- The cover closes a cable channel along the outside of a robot's lower arm, and carries a hose on its outer face.
- Datum: the shoulder axis, with the arm upright; x forward, z up.
- M5 threads in the rim at (−75, 160), (13, 160), (−62.5, 315), (16, 315), (−50, 470), (24, 470).
- The harness enters and leaves by the channel's ends, which stay open below z = 130 and above z = 500.
- Clips inside the channel come within 3.5 mm of the cover.
- Two clips for the 28 mm hose at (−24, 195) and (−8, 435). Each has a 1.8 mm leg, and goes on an M6 thread with a 7 mm locknut.
- The hose swings and pulls with every move, among spatter.
- 400 a year.

Whatever holds the hose clips can't have a screw head or nut inside, because the harness clips leave only 3.5 mm there. I use M6 × 15 clinch studs, pressed flush into the sheet from behind. Sheet, clip leg and locknut add up to 3 + 1.8 + 7 = 11.8 mm, so the stud's thread shows past the nut.

The sheet is 3 mm mild steel, which gives the studs a firm seat. It is laser cut to a tapering outline 338 mm long, from z = 146 to 484, so both ends of the channel stay open. The two stud holes are drilled to size after cutting. At this length the piece doesn't fit our tumbler, so its edges are broken on the mill before it is powder coated.

The model, in OpenSCAD:

```openscad
// Arm cover, drawn flat: x is forward and y up the arm (the brief's z), both from the shoulder axis; z = 0 is the face that lies on the rim, and z points outward.

$fn = 96;
eps = 0.01;

COVER_T = 3;
CLEARANCE = 5.5;  // M5

CLIP_STUD = 6;
ARM_COVER_OUTLINE = [[-77, 154, 8], [15, 154, 8], [26, 476, 8], [-51, 476, 8]];
ARM_COVER_SCREWS = [[-75, 160], [13, 160], [-62.5, 315], [16, 315], [-50, 470], [24, 470]];
ARM_CLIPS = [[-24, 195], [-8, 435]];

// An outline of lines and arcs round circles [x, y, r].
module outline(circles) {
    hull()
        for (c = circles)
            translate([c[0], c[1]])
                circle(r = c[2]);
}

// Round holes, through the cover.
module bore(d, depth, points) {
    for (p = points)
        translate([p[0], p[1], -eps])
            cylinder(d = d, h = depth + 2 * eps);
}

difference() {
    linear_extrude(height = COVER_T)
        outline(ARM_COVER_OUTLINE);
    bore(CLEARANCE, COVER_T, ARM_COVER_SCREWS);
    bore(CLIP_STUD, COVER_T, ARM_CLIPS);
}
```
